- Leads exhaust (830 °C, 2.5 bar) from four engine ports to a turbocharger's turbine, and carries the whole unit. 20,000 a year.
- Datum: rotor axis, z = 0 at the bolted rim, z towards the compressor.
- Cylinder head: face centre (142.5, 72, −29.5), normal (0.95, 0, 0.33). Ports at 92 mm pitch along (−0.33, 0, 0.95); M8 studs at ±(14, 32) from each centre, along the row and towards −y, but ±(−14, 32) at the lowest port.
- Bearing housing: 109 mm skirt reaching z = −14; six M6 bolts at radius 60.5, at 0, 57, 123, 180, 237 and 303°.
- Vane cartridge: 108 mm lip resting at z = −16; 86 mm disc, bore 46.1, back at z = −31.15. It heats first and must stay free. A 3 mm pin, pressed into the housing's floor at radius 33 and 20°, keeps the disc from turning.
- Turbine wheel: 44 mm, 38 mm at its outlet.
- Compressor housing: from z = 37 up, its rim 139 mm across, with bolt lobes out to radius 78, the nearest to the manifold at 31°.
- Exhaust: 85 mm V-band at (5.5, −14, −94), facing (0.25, −0.35, −0.90).
- Recirculation: 25 mm bore, two M8 at 70 mm, at (148, 72, −195), facing (−0.47, 0, −0.88).
- Sensor: M10x1 at (43, 72, 117), facing (−0.86, 0, 0.51).
- Stays: M8 at (21.5, −74, −39.5), facing (0.33, 0, −0.95); M6 at (43.5, 32, −79), facing (0, 0, −1).

Hot gas, a heavy load and curved passages call for a casting. Silicon-molybdenum ductile iron, sand cast on cores, does it in one piece without a hot joint between manifold and turbine.

The collector's walls are 5 mm. The volute narrows as it goes round, since gas leaves it all the way. A 12 mm radius blunts the tongue between neck and volute, which would otherwise cast as a feather edge.

Stud holes are 10 mm. If the flange warms by 480 K, the outer ones move 152 × 0.000013 × 480 = 0.95 mm, and an M8 stud leaves 1 mm.

The floor lies at z = −31.65, 0.5 mm below the cartridge's disc, and the wall round the disc is 0.5 mm clear too. A 46 mm pilot centres the disc. The bore round the wheel leaves 0.4 mm.

Flanges are drafted to leave the sand, and sealing faces carry stock for milling: 2.5 mm on the rim and the V-band, 2 to 3.5 mm on the drafted head and recirculation faces.

CAD program (build123d, mm):

```python
"""Turbine housing."""

from functools import cache
from math import cos, hypot, radians, sin, tan
from build123d import *

IRON_WALL = 5
IRON_STOCK = 2.5
DRAFT = 2
PRINT_L = 20
PITCH = {5: 0.8, 6: 1, 8: 1.25, 10: 1}  # the M10 sensor port is a fine thread
LEAN, HEAD_CENTRE = 19, (142.5, 72, -29.5)  # far enough back to leave 10 of air to the compressor housing
PORT_PITCH, PORT_FLANGE, PORT_FLANGE_T = 92, (69, 51), 14
STUD_AT, STUD_HOLE, STUD_EAR_R, NUT_SEAT = (14, 32), 10, 10, (21.5, -12)  # for the cylinder head's M8 studs and flange nuts, with room to grow hot
COLLECTOR_HALF, COLLECTOR_EDGE = 19, 17
COLLECTOR = [(40, 166), (-24.5, 166, 30), (-77.5, 71.5, 100), (-83.5, -10, 100), (-62.5, -131, 35), (-24.5, -166, 25), (40, -166), (40, -110), (-17, -110, 10),
             (-17, -74, 10), (40, -74), (40, -18), (-32, -18, 16), (-32, 18, 16), (40, 18), (40, 74), (-17, 74, 10), (-17, 110, 10), (40, 110)]
WEB, WEBS = [(11.5, 4, 3), (18.5, 4, 4), (23.5, 10.5), (28, 10.5)], ((1.5, -PORT_PITCH), (-13.5, 0), (1.5, PORT_PITCH))
GUSSET_T, GUSSET = 11, [(-30.5, -158.5), (-12, -181), (-5, -175.5), (-3, -158.5)]
EGR_AT, EGR_ANGLE, EGR_T, EGR_DRAFT, EGR_NECK = (-48.5, -158), 223, 18, 8, (54, 35)
EGR_FLANGE = [(63, 0, 10), (0, 24.5, 24), (-63, 0, 10), (0, -24.5, 24)]  # narrow enough for a socket on the stud beside it
EGR_BORE, EGR_HOLES = 25, 70  # recirculation pipe flange, two M8
SENSOR_AT, SENSOR_ANGLE, SENSOR_D, SENSOR_L = (-46.5, 171), 130, 18, 28
RIM_R, RIM_T, RIM_FACE_R, LOBE_R, LOBE_BLEND = 61.5, 20, 68.5, 7.5, 18
HOT_BOLT_R, HOT_BOLTS = 60.5, (0, 57, 123, 180, 237, 303)
SCROLL = [(90, 20, 80, -63, -11, 20), (120, 20, 77.5, -62, -11, 20), (150, 20, 75, -60.5, -11, 20), (180, 20, 72.5, -58, -11, 19.5),
          (210, 20, 70, -55, -11, 19), (240, 20, 67.5, -52.5, -11, 18), (270, 20, 65, -51, -11, 17), (300, 20, 62.5, -50, -11, 16),
          (330, 20, 59.5, -49, -11, 15), (360, 20, 56.5, -48, -11, 14), (390, 20, 54.5, -47.5, -11, 13), (415, 20, 53, -47, -11, 12)]
NECK = [(0, *SCROLL[0][1:]), (25, 21, 81, -65.5, -10, 17), (50, 24, 83.5, -69, -8, 14), (75, 36, 86.5, -74, -3, 13), (100, 55, 88, -78, -4, 13)]
SCROLL_ROOM = [(90, 31, 75, -58, -20.5, 15), (135, 31, 71, -56, -20.5, 15), (180, 31, 67.5, -53, -20.5, 14.5), (225, 31, 63.5, -48.5, -20.5, 13.5),
               (270, 32, 60, -46, -20.5, 12), (315, 35, 56, -44, -20.5, 9.5), (360, 38, 51.5, -40, -20.5, 6), (395, 40, 49.5, -35, -20.5, 4)]
NECK_ROOM = [(0, *SCROLL_ROOM[0][1:]), (25, 34, 76, -60.5, -20.5, 14), (50, 34, 78.5, -64, -16, 12), (75, 43.5, 81.5, -69, -8, 10), (98, 60.5, 83.5, -72, -9, 9)]
HOT_TONGUE_AT, HOT_TONGUE_R = (25, 39), 12  # blunts the tongue between neck and scroll
VBAND_AT, VBAND_TILT = (5.5, -14, -94), (-21, -14.5, 0)
VBAND_R, VBAND_LIP, VBAND_FLANK, VBAND_NECK_R, VBAND_L, VBAND_BORE, VBAND_RECESS = 42.5, 4.5, 20, 37.5, 13, 67, 6  # for an 85 mm V-band clamp
VBAND_PLACE = Location(VBAND_AT, VBAND_TILT)
CONE = [(Pos(0, 0, -36), 51), (Location((-1, -1.5, -55), (-4, -3, 0)), 46.5), (VBAND_PLACE * Pos(3.5, -1, 18), 38), (VBAND_PLACE * Pos(2, -1.5, 8), 37)]
CONE_ROOM = [(Pos(3, -3, -46), 27), (Location((1, -3, -56), (-4, -3, 0)), 34), (VBAND_PLACE * Pos(2.5, -0.5, 18), 31.5), (VBAND_PLACE * Pos(0, 0, 3), 30)]
LUG_AT, LUG_R, LUG_T, LUG_LEDGE = (21.5, -74, -39.5), 14.5, 17, 9
LUG_EYE = [(-17, -12), (19, -12), (13, 13, 12), (-14, 13, 12)]
LUG_FEET = [((15, -11, -9.5), (21, 14, 5), 3), ((-15, -4, -10), (10, 13, 4), 2), ((3, -6.5, -7.5), (35, 23, 2), 1.5)]
COVE_Z, COVE_D, COVE_DEPTH, COVE_ARC = -11.5, 12, 1.5, (249, 289)  # the rim steps back above the front of the scroll
PIP_AT, PIP_D = (-34, -65, -6.5), 11
STAY_AT, STAY_D, STAY_RIB = (43.5, 32, -79), 12.5, (22, 6)
PRY_X = -2.5
PRY_NOTCH = (13, 5.5)
FLANGE_R = 54.5
FEED_D = 4
DOWEL_D = 3
DOWEL_HOLE = 7
TIP_GAP = 0.4
EXDUCER_R = 19
CARTRIDGE_Z, CARTRIDGE_R, GROWTH = -14, 43, 0.5  # the stainless cartridge outgrows the iron when hot
VANE_RING_T = 6
VANE_RING_LIP = (FLANGE_R - GROWTH, 2)
NOZZLE_GAP, COVER_T, PILOT_R, PILOT_ROUND = 7.15, 4, 23, 3  # the cover disc is centred by a pilot that shrouds the wheel
HOT_DOWEL_AT = (33, 20)


def polar(r, angle):
    return r * cos(radians(angle)), r * sin(radians(angle))


MANIFOLD = Plane(HEAD_CENTRE, x_dir=(cos(radians(LEAN)), 0, sin(radians(LEAN))), z_dir=(0, -1, 0))


def facing(at, angle):
    """A face that stands square on the manifold's plane."""
    way = MANIFOLD.x_dir.rotate(Axis.Y, -angle)
    return Plane(MANIFOLD.from_local_coords(at), x_dir=MANIFOLD.z_dir.cross(way), z_dir=way)


HEAD, EGR, SENSOR = facing((0, 0), 0), facing(EGR_AT, EGR_ANGLE), facing(SENSOR_AT, SENSOR_ANGLE)
VBAND = Plane(Location(VBAND_AT, VBAND_TILT) * Rot(180, 0, 0))
LUG = Plane(LUG_AT, x_dir=MANIFOLD.x_dir, z_dir=-MANIFOLD.y_dir)
LUG_FLOOR, LUG_WALLS = Plane(LUG_AT, LUG.z_dir, LUG.y_dir).offset(-LUG_LEDGE), [(-22, LUG_R), (0, LUG_R), (0, -25)]
STAY = Plane(STAY_AT, z_dir=(0, 0, -1))
PORTS = [(k - 1.5) * PORT_PITCH for k in range(4)]
STUDS = [(v + side * hand * STUD_AT[0], side * STUD_AT[1]) for v, hand in zip(PORTS, (-1, 1, 1, 1)) for side in (1, -1)]
NOZZLE_Z = CARTRIDGE_Z - VANE_RING_T - NOZZLE_GAP
FLOOR_Z = NOZZLE_Z - COVER_T - GROWTH  # the cover disc hangs free, also while the cartridge heats ahead of the iron
HOT_DOWEL = polar(*HOT_DOWEL_AT)
SEATS = [(FLANGE_R, CARTRIDGE_Z - VANE_RING_LIP[1]), (CARTRIDGE_R + GROWTH, NOZZLE_Z)]
EXDUCER_Z = CONE_ROOM[0][0].position.Z
BORE_R = EXDUCER_R + TIP_GAP
HOT_TAPS = [(Plane.XY, [polar(HOT_BOLT_R, a) for a in HOT_BOLTS], 6, 11), (EGR, [(-EGR_HOLES / 2, 0), (EGR_HOLES / 2, 0)], 8, 10),
            (LUG, [(0, 0)], 8, LUG_T + 3), (SENSOR, [(0, 0)], 10, 12), (STAY, [(0, 0)], 6, 9)]


def outline(corners):
    with BuildSketch() as sketch:
        with BuildLine():
            Polyline(*[c[:2] for c in corners], close=True)
        make_face()
        for x, y, radius in [c for c in corners if len(c) > 2]:
            fillet(sketch.vertices().sort_by_distance((x, y))[0], radius)
    return sketch.sketch


def turned(corners):
    """An outline of (radius, z) revolved about z."""
    with BuildPart() as part:
        with BuildSketch(Plane.XZ):
            add(outline(corners))
        revolve(axis=Axis.Z)
    return part.part


def ring(inner_r, outer_r, z0, z1):
    return turned([(inner_r, z0), (outer_r, z0), (outer_r, z1), (inner_r, z1)])


def duct(rows, straight=False):
    """A loft round the rotor, or straight along x."""
    with BuildPart() as part:
        for at, a0, a1, z0, z1, corner, *lean in rows:
            with BuildSketch(Plane.YZ.offset(at) if straight else Plane.XZ.rotated((0, 0, at))):
                add(outline([(a0, z0, corner), (a1, z0, corner), (a1 - sum(lean), z1, corner), (a0, z1, corner)]))
        loft()
    return part.part


def funnel(circles):
    with BuildPart() as part:
        for place, r in circles:
            with BuildSketch(place * Rot(0, 0, 75)):
                Circle(r)
        loft()
    return part.part


def boss(d, length, edge=1.5):
    """A drafted boss, its end face at z = 0."""
    return turned([(0, 0), (d / 2, 0, edge), (d / 2 + length * tan(radians(DRAFT)), -length), (0, -length)])


def tapped(taps):
    """The room of tapped holes: the thread, two more pitches of the tap drill, and its point."""
    holes = []
    for face, places, d, depth in taps:
        r, deep = (d - PITCH[d]) / 2, depth + 2 * PITCH[d]
        hole = turned([(0, 1), (d / 2, 1), (d / 2, -depth), (r, -depth), (r, -deep), (0, -deep - 0.6 * r)])
        holes += [face * Pos(*at) * hole for at in places]
    return holes


def drilled(d, depth):
    return turned([(0, 1), (d / 2, 1), (d / 2, -depth), (0, -depth - 0.3 * d)])


def lobed(r, bolt_r, angles, lobe_r, blend):
    with BuildSketch() as sketch:
        with Locations(Rot(0, 0, angles[0])):
            Circle(r)
        with Locations(*[Pos(*polar(bolt_r, a)) * Rot(0, 0, a + 180) for a in angles]):
            Circle(lobe_r)
        fillet(sketch.vertices(), blend)
    return sketch.sketch


def collector(wall, end):
    with BuildPart() as part:
        with BuildSketch():
            add(outline(COLLECTOR))
            if wall:
                offset(amount=-wall, kind=Kind.INTERSECTION)
        extrude(amount=COLLECTOR_HALF - wall, both=True)
        fillet(part.edges().filter_by(Plane.XY).filter_by(lambda e: e.center().X < 30), COLLECTOR_EDGE - wall)
        split(bisect_by=Plane.YZ.offset(end), keep=Keep.BOTTOM)
    return MANIFOLD * part.part


def flange(plan, thickness, back_draft):
    """A flange that stands across the mould's parting, drafted both ways."""
    front, half = IRON_STOCK + 1, PORT_FLANGE[1]
    sides = [(half, front - half * tan(radians(DRAFT))), (half, half * tan(radians(back_draft)) - thickness)]
    with BuildPart() as part:
        extrude(plan, thickness + 1, both=True)
        with BuildSketch(Plane.YZ):
            add(outline([(0, front), *sides, (0, -thickness), *[(-y, z) for y, z in sides[::-1]]]))
        extrude(amount=2 * PORT_PITCH, both=True, mode=Mode.INTERSECT)
        fillet(part.edges().filter_by(lambda e: e.bounding_box().max.Z < 0 and abs(e.center().Y) > 1), 2)
    return part.part


def lug_foot(at, plan, edge):
    with BuildPart() as part:
        with BuildSketch(Plane(LUG.from_local_coords(at), LUG.x_dir, LUG.y_dir)):
            RectangleRounded(*plan)
        extrude(amount=-2 * LUG_R, taper=-DRAFT)
        fillet(part.edges().group_by(Axis.Y)[0], edge)
    return part.part


@cache
def turbine_casting():
    """The outside of the turbine housing and its manifold, with machining stock."""
    with BuildSketch() as ports:
        with Locations(*[(v, 0) for v in PORTS]):
            SlotOverall(*PORT_FLANGE)
        with Locations(*[Pos(x, y) * Rot(0, 0, -90 if y > 0 else 90) for x, y in STUDS]):
            Circle(STUD_EAR_R)
        for side, blend in ((-1, 8), (0, 30)):  # the wide blend lets the ears leave the sand
            corners = ports.vertices().filter_by(lambda v: any(abs(hypot(v.X - x, v.Y - y) - STUD_EAR_R) < 0.01 for x, y in STUDS))
            fillet(corners.group_by(lambda v: round(abs(v.Y)))[side], blend)
    with BuildPart() as egr_flange:
        add(flange(outline(EGR_FLANGE), EGR_T, EGR_DRAFT))
        with BuildSketch():
            SlotOverall(*EGR_NECK)
        extrude(amount=4 - 2 * EGR_T)
        fillet(egr_flange.edges(Select.NEW), 2)
    with BuildPart() as web:
        with BuildSketch(Plane.YZ):
            add(outline(WEB + [(r, -z, *rest) for r, z, *rest in WEB[::-1]]))
        revolve(axis=Axis.Z, revolution_arc=180)
    with BuildPart() as gusset:
        extrude(outline(GUSSET), GUSSET_T / 2, both=True)
        fillet(gusset.edges().filter_by(Plane.XY), 4)
    with BuildPart() as manifold:
        add(collector(0, -PORT_FLANGE_T / 2))
        for body, blend in ((duct(NECK, straight=True), 20), (SENSOR * boss(SENSOR_D, SENSOR_L), 5), (HEAD * flange(ports.sketch, PORT_FLANGE_T, DRAFT), 2)):
            add(body)
            fillet(manifold.edges(Select.NEW), blend)
        for body in (EGR * egr_flange.part, MANIFOLD * gusset.part, *[MANIFOLD * Pos(*at) * web.part for at in WEBS]):
            add(body)
    shoulder, *feet = (lug_foot(*sizes) for sizes in LUG_FEET)
    with BuildPart() as lug:
        with BuildSketch(LUG.offset(IRON_STOCK)):
            add(outline(LUG_EYE))
        extrude(amount=-LUG_T - IRON_STOCK)
        fillet(lug.edges().group_by(Axis(LUG.location))[0], 1)
    with BuildPart() as cove:
        with BuildSketch(Plane.XY.offset(COVE_Z)):
            SlotArc(Edge.make_circle(RIM_R + COVE_D / 2 - COVE_DEPTH, Plane.XY, *COVE_ARC), COVE_D)
        extrude(amount=-RIM_T)
        fillet(cove.edges().group_by(Axis.Z)[-1], COVE_D / 2 - 1)
    with BuildPart() as rim:
        with BuildSketch(Plane.XY.offset(IRON_STOCK)):
            add(lobed(RIM_R, HOT_BOLT_R, HOT_BOLTS, LOBE_R, LOBE_BLEND))
        extrude(amount=-RIM_T - IRON_STOCK)
        add(cove.part, mode=Mode.SUBTRACT)
        fillet(rim.edges(Select.NEW).sort_by(Axis.Z)[-1], 4)
        fillet(rim.faces().sort_by(Axis.Z)[0].edges(), 3)
    with BuildPart() as part:
        add(duct(SCROLL))
        for body, blend in ((shoulder, 3), (rim.part, 2), (funnel(CONE), 6), (Plane(PIP_AT, z_dir=(0, -1, 0)) * boss(PIP_D, 16), 2)):
            add(body)
            fillet(part.edges(Select.NEW).sort_by(Axis.Y)[0], blend)
        add([*feet, lug.part, STAY * boss(STAY_D, 25, 0.5)])
        with BuildSketch(Plane(STAY_AT, (-STAY_AT[0], -STAY_AT[1], 0)).offset(3)), Locations((STAY_RIB[0] / 2, 0)):
            SlotOverall(*STAY_RIB)
        extrude(amount=STAY_RIB[0], taper=-DRAFT)
        add(ring(0, SCROLL[0][1] + 20, CONE[0][0].position.Z - 1, -1))
        add(VBAND * turned([(0, IRON_STOCK), (VBAND_R + 2, IRON_STOCK), (VBAND_R + 2, -VBAND_LIP - 2), (VBAND_NECK_R - 4, -VBAND_L - 2), (0, -VBAND_L - 2)]))
        add(manifold.part)
    return part.part


@cache
def turbine_core():
    """The gas passages as cast, with a print at each mouth."""
    ((chamber_r, ledge_z), (seat_r, _)), s = SEATS, IRON_STOCK
    roof = SCROLL_ROOM[0][4] - 1.5
    with BuildPart() as part:
        add(collector(IRON_WALL, PRINT_L))
        add(EGR * ring(0, EGR_BORE / 2, -2 * EGR_T, PRINT_L))
        add(duct(NECK_ROOM, straight=True))
        add(duct(SCROLL_ROOM))
        add(turned([(0, PRINT_L), (chamber_r - s, PRINT_L), (chamber_r - s, ledge_z + s, 3), (seat_r - s, ledge_z + s), (seat_r - s, roof), (seat_r + s, roof),
                    (seat_r + s, FLOOR_Z + s), (PILOT_R + s, FLOOR_Z + s, 2), (PILOT_R + s - 0.5, NOZZLE_Z + s), (BORE_R - s, NOZZLE_Z + s), (BORE_R - s, EXDUCER_Z - 1), (0, EXDUCER_Z - 1)]))
        add(Pos(*HOT_TONGUE_AT) * ring(0, HOT_TONGUE_R, FLOOR_Z - 1, roof))
        add(funnel(CONE_ROOM))
        add(VBAND * ring(0, VBAND_BORE / 2 - 2, 1.5 - VBAND_RECESS, PRINT_L))
    return part.part


flank_z = -VBAND_LIP - (VBAND_R - VBAND_NECK_R) * tan(radians(VBAND_FLANK))
with BuildPart() as part:
    add(turbine_casting())
    add(turbine_core(), mode=Mode.SUBTRACT)
    # Cartridge seat
    add([ring(0, r, z, 2 * IRON_STOCK) for r, z in [(RIM_FACE_R, 0), *SEATS]], mode=Mode.SUBTRACT)
    add(turned([(0, 0), (CARTRIDGE_R + GROWTH, 0), (CARTRIDGE_R + GROWTH, FLOOR_Z), (PILOT_R, FLOOR_Z), (PILOT_R, NOZZLE_Z), (BORE_R, NOZZLE_Z, PILOT_ROUND),
                (BORE_R, EXDUCER_Z - 1), (0, EXDUCER_Z - 1)]), mode=Mode.SUBTRACT)
    with Locations((PRY_X, -RIM_R, 0)):
        Box(PRY_NOTCH[0], 20, 2 * PRY_NOTCH[1], mode=Mode.SUBTRACT)
    # Head face and recirculation flange
    for face, length in ((HEAD, 4 * PORT_PITCH), (EGR, 2 * EGR_HOLES)):
        with BuildSketch(face):
            Rectangle(length, 3 * STUD_AT[1])
        extrude(amount=2 * IRON_STOCK, mode=Mode.SUBTRACT)
    with BuildSketch(HEAD), Locations(*STUDS):
        Circle(STUD_HOLE / 2)
    extrude(amount=-PORT_FLANGE_T, mode=Mode.SUBTRACT)
    with BuildSketch(HEAD.offset(NUT_SEAT[1])), GridLocations(0, 2 * NUT_SEAT[0] + STUD_AT[1], 1, 2):
        Rectangle(4 * PORT_PITCH, STUD_AT[1])
    extrude(amount=-4, mode=Mode.SUBTRACT)
    # V-band flange
    add(VBAND * turned([(0, -VBAND_RECESS), (VBAND_BORE / 2, -VBAND_RECESS), (VBAND_BORE / 2, 0), (VBAND_R, 0), (VBAND_R, -VBAND_LIP), (VBAND_NECK_R, flank_z),
                        (VBAND_NECK_R, -VBAND_L), (VBAND_R + 4, -VBAND_L), (VBAND_R + 4, 5), (0, 5)]), mode=Mode.SUBTRACT)
    # Two faces of the stay lug
    with BuildSketch(LUG_FLOOR):
        add(outline([*LUG_WALLS, (10, -25), (10, 25), (-22, 25)]))
    extrude(amount=2 * LUG_R, mode=Mode.SUBTRACT)
    add(tapped(HOT_TAPS), mode=Mode.SUBTRACT)
    add([SENSOR * drilled(FEED_D, SENSOR_L + 5), Pos(*HOT_DOWEL, FLOOR_Z) * drilled(DOWEL_D, DOWEL_HOLE)], mode=Mode.SUBTRACT)

result = part.part
```
